If power fails with tissue clamped in a robotic stapler, a nurse takes this tool and winds the jaws' drive back by hand. One goes with each set, 1,000 a year.

Take the housing's rear face as datum. The two drives end in 4 mm hexagons that stand in 8 mm holes; each begins 2.6 mm below the face and ends 7 mm below it. They need up to 0.15 N m, and about 70 turns in all, so the tool should fit the theatre's standard 1/4 inch hexagon handles as well as the fingers.

A 1.5 mm thick eye plate ties the tool to a wire loop with its instruction tag. The plate has a 7.6 mm bore and stays on for good. It must stay at least 15 mm from the socket's mouth, to keep clear of the housing.

The tool lies in the sterilization set: washing, and steam at 134 °C, every time, though it is hardly ever used.

The 8 mm hole sets the outside: 7.5 mm, with 0.25 mm all round. A hexagon socket 4.1 mm across flats leaves 1.4 mm of wall at its corners, ample for 0.15 N m. It is 5 mm deep for a hexagon 4.4 mm long, and a 4.1 mm drilling runs 2 mm deeper, so that the socket's floor is clear. A notch, 1.2 mm wide and 2 mm deep, crosses the mouth.

From 25.5 mm to its end the tool is a 6.35 mm hexagon. That is the 1/4 inch drive for a handle, and its flats also give fingers a grip over some 50 mm of length. Overall length is 77 mm.

The first 25.5 mm stay round. The eye plate slides over the hexagon onto this part, and stays free to turn there. A welded plate turns with the tool and winds the wire loop round it, at least 24 mm of wire at every turn, so the loop runs short long before the 70 turns are done.

So the plate lies between two 316 rings of 7.6 mm bore, 9.5 mm outside and 1.5 mm length. They begin 20 mm and 23.3 mm from the mouth, which leaves the plate 0.3 mm of play, and each is welded to the tool on the side away from the plate, 0.5 mm deep. The front ring is welded on first; the plate and the rear ring follow it over the hexagon. The model shows both rings welded on.

316 welds cleanly and will not rust in a tool that is steamed often and used rarely. It is turned from bar, and polished.

The model, in CadQuery:

```python
"""Release wrench. Its socket fits the hexagons of the two drives' couplers, to unclamp by hand.
z = 0 is the socket's mouth, and +z runs to the handle's end; fully on a hexagon, the mouth lies 7 mm below the housing's rear face."""

from math import cos, radians, tan
import cadquery as cq

COUPLER_HEX = 4
WRENCH_L, WRENCH_SOCKET_L, WRENCH_D, WRENCH_HEX = 77, 25.5, 7.5, 6.35  # 1/4 inch hexagon drive
WRENCH_NOTCH = (1.2, 2)
EYE_T, EYE_PLAY = 1.5, 0.3
RING_FROM, RING_BORE, RING_D, RING_L, RING_WELD = 20, 7.6, 9.5, 1.5, 0.5  # the last is the depth of the welds


def turned(profile):
    """A piece turned about the z axis through (radius, z) points."""
    return cq.Workplane("XZ").polyline(profile).close().revolve(360, (0, 0), (0, 1))


def drilled(d, depth, angle=140):
    """A blind hole, with the drill's point beyond its end."""
    return turned([(0, 0), (d / 2, 0), (d / 2, depth), (0, depth + d / 2 / tan(radians(angle / 2)))])


# The eye plate turns between two rings. They are separate pieces, shown welded on at the ends away from the plate.
RINGS_END = RING_FROM + 2 * RING_L + EYE_T + EYE_PLAY
FRONT_RING = [(WRENCH_D / 2, RING_FROM), (RING_D / 2, RING_FROM), (RING_D / 2, RING_FROM + RING_L), (RING_BORE / 2, RING_FROM + RING_L),
              (RING_BORE / 2, RING_FROM + RING_WELD), (WRENCH_D / 2, RING_FROM + RING_WELD)]
REAR_RING = [(r, RING_FROM + RINGS_END - z) for r, z in reversed(FRONT_RING)]
WRENCH_PROFILE = [(0, 0), (WRENCH_D / 2 - 0.3, 0), (WRENCH_D / 2, 0.3), *FRONT_RING, *REAR_RING,
                  (WRENCH_D / 2, WRENCH_L - 0.6), (WRENCH_D / 2 - 0.6, WRENCH_L), (0, WRENCH_L)]

around_handle = (
    cq.Workplane("XY", origin=(0, 0, WRENCH_SOCKET_L))
    .circle(5)
    .polygon(6, WRENCH_HEX, circumscribed=True)
    .extrude(WRENCH_L)
)
socket = cq.Workplane("XY").polygon(6, (COUPLER_HEX + 0.1) / cos(radians(30))).extrude(5)
notch = cq.Workplane("XY").box(WRENCH_NOTCH[0], 10, WRENCH_NOTCH[1], centered=(True, True, False))

wrench = (
    turned(WRENCH_PROFILE)
    .cut(around_handle)
    .cut(socket)
    .cut(drilled(COUPLER_HEX + 0.1, 7))
    .cut(notch)
)

result = wrench
```
